A robot's 2 mm front panel has a window from x = -54.5 to 54.5 and z = 228 to 301 mm (x from the middle, z from the floor), behind and above a laser scanner that sits outside in a cradle. The part needed closes that window from behind and carries a rain hood, which stands through the window on the part's front face and is fixed from behind by four 2.9 mm tapping screws at x = ±24, z = 260 and 284.

The cradle's two M3 screws come through the panel at x = ±60.5, z = 210 and need threads here. The cradle's cable bush, 20.4 mm in diameter, passes at x = 0, z = 210. A frame rail behind the panel ends at z = 193. Only the hood's weight and washing water load it; 20 a year.

This is a backing plate clamped to the panel by the cradle's own screws, so it needs no fixings of its own. I cut it by laser from 2 mm 5052 and coat it like the panel, as it shows in the window.

It spans x = ±68 and z = 196 to 310. That overlaps the window by 13.5 mm at the sides and 9 at the top, and clears the frame rail by 3 mm. Below, it reaches down to the cradle's screws.

Two M3 clinch nuts give the threads, because 2 mm of aluminium holds too few turns, and the cradle can then be fitted from outside. The hood's four screws pass through 3.4 mm holes. The cable bush has a 21 mm hole, in line with the panel's. Beside the hood I leave the plate whole. Neither hood nor panel covers it there, so even a 2.5 mm hole would let washing water into the robot.

The part in FreeCAD (millimetres):

```python
"""Lidar plate. It is drawn flat: its own y is the height above the floor, and its own z points to the robot's front."""

import FreeCAD as App
import Part
from FreeCAD import Vector

CLEAR = {3: 3.4, 4: 4.5, 5: 5.5, 6: 6.6, 8: 9}  # clearance holes by thread
CLINCH_HOLE = {3: 4.2, 4: 5.4, 5: 6.4, 6: 8.7}  # for self-clinching nuts
PANEL_T = 2
CRADLE_SCREWS, LIDAR_LEAD_Z, LIDAR_BUSH = [(s * 60.5, 210) for s in (-1, 1)], 210, 21
HOOD_SCREWS = [(x, z) for x in (-24, 24) for z in (260, 284)]
LIDAR_PLATE = ((-68, 68), (196, 310))


def extent(span):
    return abs(span[1] - span[0])


def block(xs, ys, zs, corner=0):
    box = Part.makeBox(extent(xs), extent(ys), extent(zs), Vector(min(xs), min(ys), min(zs)))
    if not corner:
        return box
    upright = [e for e in box.Edges if e.BoundBox.ZLength > extent(zs) / 2]
    return box.makeFillet(corner, upright)


def rounds(diameter, zs, places=((0, 0),)):
    return [Part.makeCylinder(diameter / 2, extent(zs), Vector(x, y, min(zs))) for x, y in places]


def make_lidar_plate():
    through = (0, PANEL_T)
    plate = block(*LIDAR_PLATE, through, 3)
    plate = plate.cut(rounds(CLINCH_HOLE[3], through, CRADLE_SCREWS))
    plate = plate.cut(rounds(CLEAR[3], through, HOOD_SCREWS))
    plate = plate.cut(rounds(LIDAR_BUSH, through, [(0, LIDAR_LEAD_Z)]))
    return plate


result = make_lidar_plate()
Part.show(result)
```
